- Four of these carry a countertop oven, 20 mm above the worktop.
- Datum: the flat underside of the steel base, at the midpoint between two screw points. The points are 18 mm apart on a front-to-back line and take 3 mm screws from below, with heads up to 5.6 mm wide.
- Limits: the body's side is 15 mm from that line. On the front pair, the body's front is 37 mm ahead of the datum. The flat steel ends sooner: 7 mm outboard of the line, where it bends up, and 17.5 mm ahead of the front pair's datum, where plastic front shells carry on level with it.
- Door: as it opens, it dips about 3 mm below the base beside the left front foot, with its edge 10.8 mm inboard of the line.
- Load: oven and food weigh up to 105 N. With 50 N on the open door, the front pair takes it all, about 80 N each.
- Weight on the open door tips the oven about the front edge of the front feet, so forward reach counts.
- Screw heads must not touch the worktop.
- Base temperature: up to about 100 °C.
- One design for all corners.
- Yearly: 400,000.

At 400,000 a year the foot should be one moulding with no insert. PBT-GF30 stands the warm base, and the grade is flame retardant.

It is 62 mm long and 20 mm wide, so it reaches 31 mm ahead of the midpoint between its screws. That moves the tipping edge forward, to 29 mm at the chamfered sole, yet the foot stays 6 mm inside the body's front. On the front pair its first 13.5 mm lie ahead of the steel, so the screws must hold it level: 80 N at the tipping edge, 11.5 mm past the steel, pulls the rear screw with about 80 x 11.5 / 26.5 = 35 N, which is little for a 3 mm screw. At the side it stays 5 mm inside. Its outer wall there lies under the steel's bend and bears nothing, so the inner wall and the screw wells take the load. Inboard it clears the door by 0.8 mm, so it must not grow wider. Being symmetrical, it fits every corner.

The block is hollow from the top, with outer walls of 1.8 to 2.5 mm and a closed 2 mm sole, so it neither sinks on cooling nor collects dirt from below. Two round wells run up from the sole to 2 mm seats against the base. They are 8.2 mm wide at the mouth, enough for head and driver, and hide the heads 15 mm or more above the worktop. Their tubes, with 1.5 mm walls, also carry load straight from base to sole.

All walls have 1 degree of draft, and the sole's edge is chamfered 1 mm. A plain two-plate mould makes it.

CAD program (CadQuery, mm):

```python
"""Foot. Built upside down, on the face that meets the base."""

import cadquery as cq

FOOT_H = 20
DRAFT = 1
SMALL_CLEAR = 3.4
FOOT_L, FOOT_W, FOOT_WALL, FOOT_SCREW_PITCH = 62, 20, 2, 18


def mound(length, width, r, h, taper=45):
    """A tapered pad on z = 0, by the sizes of its foot."""
    outline = cq.Sketch().rect(length, width).vertices().fillet(r)
    return cq.Workplane("XY").placeSketch(outline).extrude(h, taper=taper)


def foot_room():
    return mound(FOOT_L - 5, FOOT_W - 5, 1.5, FOOT_H - FOOT_WALL, DRAFT)


foot = (
    mound(FOOT_L, FOOT_W, 3, 12, DRAFT)
    .union(mound(FOOT_L - 1.4, FOOT_W - 1.4, 3, FOOT_H, DRAFT))
    .faces(">Z")
    .edges()
    .chamfer(1)
    .cut(foot_room())
)

# screw wells
wells = cq.Workplane(
    cq.Plane(origin=(0, 0, FOOT_H), xDir=(1, 0, 0), normal=(0, 0, -1))
).rarray(FOOT_SCREW_PITCH, 1, 2, 1)
foot = (
    foot.union(wells.circle(11.2 / 2).extrude(FOOT_H, taper=DRAFT))
    .cut(wells.circle(8.2 / 2).extrude(FOOT_H - FOOT_WALL, taper=DRAFT))
    .cut(wells.circle(SMALL_CLEAR / 2).extrude(FOOT_H))
)

result = foot
```
